Design the upright of a drone's landing gear, which joins a skid to a socket under the hub. It leans 11 degrees outward. Distances run up the leg from the skid's axis: the foot fitting's seat is at 11 mm, its M3 cross bolt at 25, a brace clamp's M3 bolt at 80, the socket's mouth at 372, the socket's M3 bolt at 382 and the socket's end at 411. The fittings are bored 20.3 mm; a pinched collar of 20 mm bore sits between clamp and socket. All bolts run in the plane of the lean. In the worst landing 290 N pushes straight up at the skid. Wet grass and soil are normal. 40 are needed a year.

The fittings settle a straight 20 mm round, 400 mm long, so the open questions are material and wall. Aluminium tube is light, stocked in this size, and needs only sawing, three 3.2 mm holes drilled in a jig, and anodising against wet soil.

The upper bolt hole decides the wall. The landing bends the leg there with 290 N x sin 11° x 0.382 m = 21 N m, and the bolt's holes lie in the most stressed fibres. With a 1.5 mm wall the net section has 293 mm³, which gives 72 MPa, or about 215 MPa at the hole's edge. That is under the 240 MPa yield of 6061-T6, with little to spare, so the tube must be of that alloy and temper; the softer 6060 would yield. A 0.8 mm wall would see 120 MPa net and yield at the hole.

The part in CadQuery (millimetres):

```python
"""Leg. Its lower end is z = 0, 11 mm up the leg from the skid's axis; y lies in the plane of the lean."""

import cadquery as cq

TUBE_HOLE = 3.2
LEG_D = 20
LEG_L = 400
LEG_FOOT = 11
LEG_WALL = 1.5
TEE_BOLT_Z = 25
LEG_CLAMP_Z = 80
SOCKET_BOLT_Z = 382

d = LEG_D
wall = LEG_WALL
length = LEG_L
holes = [(0, z - LEG_FOOT) for z in (TEE_BOLT_Z, LEG_CLAMP_Z, SOCKET_BOLT_Z)]

drills = cq.Workplane("XZ").pushPoints(holes).circle(TUBE_HOLE / 2).extrude(d, both=True)

result = (
    cq.Workplane("XY")
    .circle(d / 2)
    .circle(d / 2 - wall)
    .extrude(length)
    .cut(drills)
)
```
